This gear drives the hollow reducer in a robot's base. Datum is the flat seat it bolts to: a flange 96 mm across with six M6 threads, 12 mm deep, on an 82 mm circle. A 60 mm tube rises from the seat through the gear. At 20 mm above the seat sits a 60 × 78 × 10 ball bearing on the same tube; its inner ring is 65.8 mm across and must rest on our part, while its outer ring must stay free.

The mating pinion has 26 teeth of module 2, starts level with the seat, is 18 mm wide, and runs 106 mm off centre. The housing is 194 mm across inside. Peak torque is about 40 N m at up to 1,035 rpm, in grease. We can't grind teeth here. 800 a year.

A 106 mm centre distance at module 2 needs 106 teeth in the pair, so this wheel has 80 and is 164 mm across. At 40 N m the teeth carry 500 N; over a 16 mm face that is about 40 MPa at their roots.

With no tooth grinding, a quench after cutting would leave its distortion in the teeth. I use 42CrMo4 bar that is already hardened and tempered, turn and drill it, grind the bore to 60.04 mm, and finish-hob last, located on that bore. The teeth are thinned by 0.06 mm for backlash.

Six counterbores, 7 mm deep, sink the M6 heads below the face. A 66 mm hub stands 4 mm above the teeth and meets only the bearing's inner ring.

The model, in CadQuery:

```python
"""J1 wheel."""

import math
import cadquery as cq

LEAD_IN = 0.5
SLIP = 0.04
CLEAR = {3: 3.4, 4: 4.5, 5: 5.5, 6: 6.6, 8: 9, 10: 11, 12: 13.5, 16: 18}
BEARING_60 = (60, 78, 10)
J1_MODULE = 2
J1_WHEEL = 80
WHEEL_LOW = 194
WHEEL_WIDE = 16
J1_BEARING = 214
WHEEL_BOLT_CIRCLE, WHEEL_BOLT_COUNT, WHEEL_BOLT_THREAD = 82, 6, 6
WHEEL_SEAT = 9
BACKLASH = 0.06


def polar(radius, angle):
    return radius * math.cos(math.radians(angle)), radius * math.sin(math.radians(angle))


def gear_outline(sketch, module, teeth, backlash):
    """Involute teeth of 20 degrees, the first on +x."""
    pitch = module * teeth / 2
    base, root, tip = pitch * math.cos(math.radians(20)), pitch - 1.25 * module, pitch + module
    middle_radius = (root + tip) / 2

    def roll(r):
        return math.tan(math.acos(base / r)) - math.acos(base / r)

    def half(r):
        return math.degrees((math.pi * module / 2 - backlash) / (2 * pitch) + roll(pitch) - roll(r))

    sketch = sketch.moveTo(*polar(root, -half(root)))
    for k in range(teeth):
        middle = 360 * k / teeth
        if k:
            sketch = sketch.lineTo(*polar(root, middle - half(root)))
        sketch = (
            sketch
            .threePointArc(polar(middle_radius, middle - half(middle_radius)), polar(tip, middle - half(tip)))
            .lineTo(*polar(tip, middle + half(tip)))
            .threePointArc(polar(middle_radius, middle + half(middle_radius)), polar(root, middle + half(root)))
        )
    return sketch.close()


high = J1_BEARING - WHEEL_LOW
outer = J1_MODULE * (J1_WHEEL + 2) / 2
collar = 66 / 2
bore = (BEARING_60[0] + SLIP) / 2

# The turned blank, with its edges chamfered
blank = (
    cq.Workplane("XZ")
    .polyline([
        (outer - LEAD_IN, 0),
        (outer, LEAD_IN),
        (outer, WHEEL_WIDE - LEAD_IN),
        (outer - LEAD_IN, WHEEL_WIDE),
        (collar, WHEEL_WIDE),
        (collar, high - LEAD_IN),
        (collar - LEAD_IN, high),
        (bore + LEAD_IN, high),
        (bore, high - LEAD_IN),
        (bore, LEAD_IN),
        (bore + LEAD_IN, 0),
    ])
    .close()
    .revolve(360, (0, 0), (0, 1))
)

# Bolt holes, with seats for screw heads
blank = (
    blank.copyWorkplane(cq.Workplane("XY", origin=(0, 0, WHEEL_WIDE)))
    .polarArray(WHEEL_BOLT_CIRCLE / 2, 0, 360, WHEEL_BOLT_COUNT)
    .cboreHole(CLEAR[WHEEL_BOLT_THREAD], 11, WHEEL_WIDE - WHEEL_SEAT)
)

# The gaps between the teeth
gaps = gear_outline(
    cq.Workplane("XY").circle(J1_MODULE * (J1_WHEEL / 2 + 2)),
    J1_MODULE, J1_WHEEL, BACKLASH,
).extrude(WHEEL_WIDE)

result = blank.cut(gaps)
```
